This housing is the last moving link before the tool flange of a 360 kg robot. It swings ±120° in a fork 232 mm wide, whose rear wall is 205 mm behind the swing axis. More than 63 mm above or below the axis that wall slopes back by 30°, and carries rubber buffers that meet the housing's front rim just past ±120°. Datum: where the swing axis (y) meets the tool axis (x).

It holds:
- the swing gear: seat at y 86 facing +y, 236 spigot, 268 flange, 24 M8 on a 252 circle, body reaching to y 36;
- the tool gear: seat at x 186 facing forward, 196 spigot, 16 M10 on a 232 circle (eight above and eight below, at 12° steps), body reaching back to x 140;
- a bearing journal: seat at y −100 facing −y, 76 pilot, eight M8 on a 120 circle;
- a pinion holder: seat at x 130 facing forward, 76 pilot, four M6 on a 94 circle;
- mastering gauges: a holder on the side at y 112, with two M6 at x 167 and 180, z 0; a strap on the side at y −112, with two M6 at x 175, z ±31; and a notch 8 wide and 3 deep at x 0, y 112, z 144, into which the pin of a gauge cartridge on the fork dips.

Gears and bevel pinions share one oil filling. The load's moment is 2.4 kNm at rest, and the drive peaks at 7 kNm. Every kilogram here burdens the axes behind. 400 a year.

Since weight counts at every axis behind, I use aluminium A356, sand-cast upright round one core that forms the whole inside. At 400 a year a sand pattern is enough. Without draft, the flat sides, over 130 mm deep from the parting at z 0, and the front wouldn't leave the sand cleanly. The pattern has 1.5° on these faces, added outward since it takes over 3 mm on each, so that at least 3 mm of stock is left at their top and bottom edges, and 7 at the parting. The sides are then milled to y ±112, and the front to x 186, as their seats are bored.

The housing is 224 mm wide, which leaves 4 mm to each side of the fork. Its rear is a barrel of about 150 mm radius, so it clears the fork's back wall as it swings. Its front edge reaches 225 mm from the axis, but at ±120° the housing is still 17 mm from the wall's slope.

The two gears lie at right angles and nearly fill the block. The corners between them are cored out to save weight and keep the walls from growing thick. That alone doesn't go far enough: round a core of 113 mm radius, which the swing gear needs, the barrel would be 31 mm thick below, 37 behind and 44 above. Behind x 10 the core therefore has 130 mm radius between y −60 and 58, which saves about 2 kg of metal, for up to 0.7 kg more oil, and leaves at least 12 mm of wall. A cross wall carries the pinion holder, and two 20 mm holes through it let oil reach the tool gear. The recess for the swing gear's flange reaches x 135. With the core's floor at x 137, only 2 mm of wall would shut in the tool gear's oil there, with one side as cast, and a core that lay a little off would let the oil out. The core's floor is therefore at x 142; the tool gear's bore cleans it at x 139 and leaves 4 mm.

All seats are bored from three sides on the mill. Two M14 ports, at the top and the rear, fill and drain the oil. They are drilled in a jig, with the holder's deep-lying threads.

The model, in CadQuery:

```python
"""Swing housing. A5 is the swing axis and PITCHER its gear; A6 is the tool axis and TWIST its gear."""

import math
import cadquery as cq

X, Y, Z = cq.Vector(1, 0, 0), cq.Vector(0, 1, 0), cq.Vector(0, 0, 1)


def facing(at, way, across=None):
    """The plane through a point that looks along way, with its x axis along across."""
    return cq.Plane(at, across if across is not None else (Y if abs(way.x) > 0.7 else X), way)


def raised(plane, height):
    return cq.Plane(plane.origin + plane.zDir * height, plane.xDir, plane.zDir)


def polar(radius, angle):
    return radius * math.cos(math.radians(angle)), radius * math.sin(math.radians(angle))


def circle_of(radius, count, first=0):
    return [polar(radius, first + 360 * k / count) for k in range(count)]


def fan_of(radius, count, step, middle):
    return [polar(radius, middle + step * (k - (count - 1) / 2)) for k in range(count)]


def on(plane, points, height=0):
    """Points of a plane, in the coordinates of the piece."""
    return [plane.toWorldCoords((x, y, height)) for x, y in points]


def side(y):
    """The plane at y that is seen from -y: its x and y are the piece's x and z."""
    return facing((0, y, 0), -Y)


def outline(points):
    """A sketch through corners (x, y); a third number rounds that corner."""
    sketch = cq.Sketch().polygon([p[:2] for p in [*points, points[0]]])
    for p in points:
        if len(p) > 2:
            sketch = sketch.reset().vertices(cq.selectors.NearestToPointSelector((p[0], p[1], 0))).fillet(p[2])
    return sketch.reset()


def turned(profile, plane):
    """Revolves a profile of (radius, height) about the plane's z axis."""
    upright = cq.Plane(plane.origin, plane.xDir, -plane.yDir)
    return cq.Workplane(upright).placeSketch(outline(profile)).revolve(360, (0, 0, 0), (0, 1, 0))


PITCH = {6: 1, 8: 1.25, 10: 1.5, 14: 1.5}  # M14 is fine, for ports
STOCK = 3  # on the machined faces of castings
LEAD_IN = 0.8


def drilled(points, way, d, depth, through=True):
    r = d / 2
    end = depth + 0.5 if through else depth
    rim = [(0, -0.5), (r, -0.5), (r, end), (0, end if through else depth + 0.6 * r)]
    return [turned(rim, facing(p, way)).val() for p in points]


def tapped(points, way, size, length, depth=None):
    """Tapped holes for screws that go in by length."""
    thread = length + 1.5 * PITCH[size]
    depth = depth or thread + 2 * PITCH[size]
    r = round(size - PITCH[size] + 0.001, 1) / 2
    rim = [(0, -0.5), (size / 2, -0.5), (size / 2, thread), (r, thread), (r, depth), (0, depth + 0.6 * r)]
    return [turned(rim, facing(p, way)).val() for p in points]


def ported(planes, size, length, depth, sunk=0):
    """Short threads in holes that go on right through a wall; sunk: how far the planes may lie under a cast face."""
    return [hole for plane in planes for hole in tapped([raised(plane, sunk).origin], -plane.zDir, size, length + sunk, depth + sunk)]


def faced(plane, d, stock):
    """A round cut down to a plane."""
    return turned([(0, 0), (d / 2, 0), (d / 2, stock + 0.5), (0, stock + 0.5)], plane)


def bored(plane, d, depth):
    """A bore cut down from a plane."""
    r = d / 2
    return turned([(0, -depth), (r, -depth), (r, -LEAD_IN), (r + LEAD_IN, 0), (0, 0)], plane)


PITCHER_CASE, PITCHER_FLANGE, PITCHER_FLANGE_Z, PITCHER_LENGTH = 118, 134, 30, 80
PITCHER_CASE_HOLES = circle_of(126, 24, 7.5)
TWIST_CASE, TWIST_FLANGE_Z = 98, 64
TWIST_CASE_HOLES = fan_of(116, 8, 12, 90) + fan_of(116, 8, 12, 270)
FORK_GAP = 116
A5_OUT = facing((0, FORK_GAP, 0), -Y)
A6_OUT = facing((250, 0, 0), -X, -Y)
GAUGE_REACH = 41
GAUGE_BOSS = 30
NOTCH = (8, 3)
HOLDER_SCREWS = [(-98, 0), (-85, 0)]


def notch(seat):
    """The point of a drill, under a cartridge's seat."""
    return drilled([raised(seat, -GAUGE_REACH).origin], -seat.zDir, NOTCH[0], NOTCH[1] - 0.3 * NOTCH[0], False)


JOURNAL_Y = 100
JOURNAL_SCREWS = circle_of(60, 8)
PINION_WALL = 130
PINION_PILOT = 76
PINION_FLANGE = 110
PINION_SCREWS = circle_of(47, 4, 45)
STRAP_SCREWS = [(-31, 0), (31, 0)]
SWING_HALF, SWING_FRONT_X = 112, 186
SWING_EDGE_Z, SWING_DRAFT = 160, 4.2  # the cast sides and front lean out by 1.5 degrees: from this height down to the parting at z = 0, by this much
SWING_STRAP = facing((175, -SWING_HALF, 0), -Y, Z)
SWING_ROWS = [(x, -half, half, -low, high, n) for x, half, low, high, n in (
    (-150, 140, 144, 157, 4), (15, 140, 142, 158, 4), (62, 138, 134, 156, 3.4), (114, 132, 125, 141, 2.5), (150, 128, 125, 129, 2.08), (SWING_FRONT_X + 8, 127, 127, 127, 2))]
SWING_PORTS = [facing((0, 0, 156), Z), facing((-148, 0, 0), -X)]
SWING_BOSS, SWING_ROOM_X = (PITCHER_FLANGE + 7, 66), 142  # round the A5 gear's flange: radius, from y; floor of the A6 gear's room as cast, which the gear's bore cleans
SWING_POCKET, SWING_POCKET_Y = [(10, -100), (108, -96, 18), (108, 106, 20), (10, 112)], (-60, 58)  # cores out the corners between the two gears
SWING_REAR = (130, 10, 12)  # the core's wider rear, between the same y, which thins the barrel: radius, up to x, corner
A5_GAUGE = facing((0, SWING_HALF + GAUGE_REACH, 144), Y, Z)  # on the fork's +y side, over a boss of the housing
TOOL_RIM = 118
A6_GAUGE = facing((265, TOOL_RIM + GAUGE_REACH, 0), Y)
HOLDER_HEIGHT = A6_GAUGE.origin.y - SWING_HALF
SWING_FRONT, SWING_WALL = facing((SWING_FRONT_X, 0, 0), X), facing((PINION_WALL, 0, 0), X)
SWING_RINGS = [
    faced(SWING_FRONT, 266, STOCK + SWING_DRAFT), bored(SWING_FRONT, 2 * TWIST_CASE, SWING_FRONT_X - SWING_ROOM_X + STOCK),
    faced(SWING_WALL, PINION_FLANGE + 2, SWING_ROOM_X - PINION_WALL), bored(SWING_WALL, PINION_PILOT, 22),
    bored(facing((0, SWING_HALF, 0), Y), 2 * PITCHER_FLANGE + 2, SWING_HALF - FORK_GAP + PITCHER_FLANGE_Z),
    bored(facing((0, FORK_GAP - PITCHER_FLANGE_Z, 0), Y), 2 * PITCHER_CASE, PITCHER_LENGTH - PITCHER_FLANGE_Z + 2),
    bored(side(-SWING_HALF), 137, SWING_HALF - JOURNAL_Y), bored(side(-JOURNAL_Y), 76, 28)]
SWING_HOLES = [*tapped(on(A6_OUT, TWIST_CASE_HOLES, TWIST_FLANGE_Z), -X, 10, 21), *tapped(on(A5_OUT, PITCHER_CASE_HOLES, PITCHER_FLANGE_Z), -Y, 8, 14),
               *tapped(on(side(-JOURNAL_Y), JOURNAL_SCREWS), Y, 8, 13), *tapped(on(SWING_STRAP, STRAP_SCREWS), Y, 6, 8),
               *drilled(on(SWING_WALL, [(0, -68), (0, 68)], SWING_ROOM_X - PINION_WALL), -X, 20, SWING_ROOM_X - SWING_POCKET[1][0]),  # these two let the oil through the wall
               *tapped(on(A6_GAUGE, HOLDER_SCREWS, -HOLDER_HEIGHT), -Y, 6, 8), *notch(A5_GAUGE)]
SWING_JIG_HOLES = [*ported(SWING_PORTS, 14, 10, 46, STOCK), *tapped(on(SWING_WALL, PINION_SCREWS), -X, 6, 11)]


def across(sketch, y0, y1):
    """Extrudes a sketch of (x, z) from y0 to y1."""
    return cq.Workplane("XZ", origin=(0, y1, 0)).placeSketch(sketch).extrude(y1 - y0)


def section(x, y0, y1, z0, z1, n, slope):
    """The outline across X at x: y0 to y1 wide at the parting, z0 to z1 high. n: 2 is an ellipse, 6 nearly square. Both halves lean in by the draft."""
    y, half, edges = (y0 + y1) / 2, (y1 - y0) / 2, []
    for high in (z1, z0):
        lean = min(slope * abs(high), 0.6 * half)
        turns = [k * math.pi / 400 for k in range(401)]
        rise = [abs(math.sin(t)) ** (2 / n) if 0 < k < 400 else 0 for k, t in enumerate(turns)]
        fine = [(y + (half - lean * r) * math.copysign(abs(math.cos(t)) ** (2 / n), math.cos(t)), high * r) for t, r in zip(turns, rise)]
        run = [0]
        for a, b in zip(fine, fine[1:]):
            run.append(run[-1] + math.dist(a, b))
        inner = []
        for k in range(1, 12):
            s = run[-1] * k / 12
            i = max(j for j, length in enumerate(run) if length <= s)
            inner.append([a + (b - a) * (s - run[i]) / (run[i + 1] - run[i]) for a, b in zip(fine[i], fine[i + 1])])
        ways = [cq.Vector(0, -lean, way * high).normalized() * (run[-1] / 12) for way in (1, -1)]
        edges.append(cq.Edge.makeSpline([cq.Vector(x, *p) for p in (fine[0], *inner, fine[-1])], tangents=ways, parameters=list(range(13)), scale=False))
    return cq.Wire.assembleEdges(edges)


def even(rows):
    """Rows at even steps, on curves that pass through the given ones and never overshoot them."""
    steps = [math.hypot(b[0] - a[0], max(abs(v - u) for u, v in zip(a[1:5], b[1:5]))) for a, b in zip(rows, rows[1:])]
    rates = [[(v - u) / h for u, v in zip(a, b)] for a, b, h in zip(rows, rows[1:], steps)]
    slopes = [rates[0], *([2 * p * q / (p + q) if p * q > 0 else 0 for p, q in zip(a, b)] for a, b in zip(rates, rates[1:])), rates[-1]]
    out, count = [], min(max(round(sum(steps) / 40), 20), 36)
    for i in range(count):
        s, k = i * sum(steps) / (count - 1), 0
        while k < len(steps) - 1 and s > steps[k]:
            s, k = s - steps[k], k + 1
        t, h = s / steps[k], steps[k]
        out.append([(1 + 2 * t) * (1 - t) ** 2 * a + t * (1 - t) ** 2 * h * p + t * t * (3 - 2 * t) * b + t * t * (t - 1) * h * q
                    for a, b, p, q in zip(rows[k], rows[k + 1], slopes[k], slopes[k + 1])])
    return out


def flowing(rows, barrel, draft=1.5):
    """A smooth solid along X through rows (x, y0, y1, z0, z1, n). barrel: the radius of a round first end, about Y."""
    x, y0, y1, z0, z1, n = rows[0]
    first = [(x + barrel * (1 - math.sqrt(1 - f * f)), y0, y1, z0 * f, z1 * f, n) for f in (0.12, 0.2, 0.3, 0.4, 0.5, 0.6, 0.7, 0.8, 0.87, 0.93, 0.97, 0.99, 1)]
    return cq.Solid.makeLoft([section(*r, math.tan(math.radians(draft))) for r in even([*first, *rows[1:]])])


HUB = facing((0, 0, 0), Y)
ALONG_X = facing((0, 0, 0), X)


def swing_casting():
    room, beyond = PITCHER_CASE - STOCK - 2, SWING_HALF + 10
    half, front, high, lean = SWING_HALF + STOCK, SWING_FRONT_X + STOCK, SWING_EDGE_Z, SWING_DRAFT
    radius, end, corner = SWING_REAR
    rear = (
        cq.Workplane(raised(HUB, SWING_POCKET_Y[0])).circle(radius).extrude(SWING_POCKET_Y[1] - SWING_POCKET_Y[0])
        .intersect(cq.Workplane(raised(ALONG_X, -200)).rect(400, 400).extrude(end + 200))
        .faces(">X").edges("|Y").fillet(corner)
    )
    boss = cq.Workplane(raised(HUB, SWING_BOSS[1])).circle(SWING_BOSS[0]).extrude(beyond - SWING_BOSS[1])
    gauge_boss = (
        cq.Workplane(raised(A5_GAUGE, SWING_BOSS[1] - A5_GAUGE.origin.y))
        .center(-9, 0).rect(40, GAUGE_BOSS - 6).extrude(beyond - SWING_BOSS[1])
        .edges("|Y").fillet(10)
    )
    drafted_sides = (
        cq.Workplane(ALONG_X)
        .polyline([(half, high), (half + lean, 0), (half, -high), (-half, -high), (-half - lean, 0), (-half, high)]).close()
        .extrude(200, both=True)
    )
    drafted_front = across(outline([(-200, high), (front, high), (front + lean, 0), (front, -high), (-200, -high)]), -200, 200)
    return (
        cq.Workplane(obj=flowing(SWING_ROWS, barrel=150))
        .union(boss)
        .union(gauge_boss)
        .intersect(drafted_sides)
        .intersect(drafted_front)
        .cut(turned([(0, beyond), (room, beyond), (room, -74, 20), (35, -74), (35, -beyond), (0, -beyond)], HUB))
        .cut(across(outline(SWING_POCKET), *SWING_POCKET_Y))
        .cut(rear)
        .cut(turned([(0, 60), (PINION_PILOT / 2 - STOCK, 60), (PINION_PILOT / 2 - STOCK, SWING_ROOM_X), (TWIST_CASE - STOCK, SWING_ROOM_X, 2), (TWIST_CASE - STOCK, 200), (0, 200)], ALONG_X))
    )


swing = swing_casting().intersect(cq.Workplane().box(500, 2 * SWING_HALF, 400))  # the sides are milled
for ring in SWING_RINGS:
    swing = swing.cut(ring)
swing = swing.cut(cq.Workplane().newObject(SWING_HOLES + SWING_JIG_HOLES))

result = swing
```
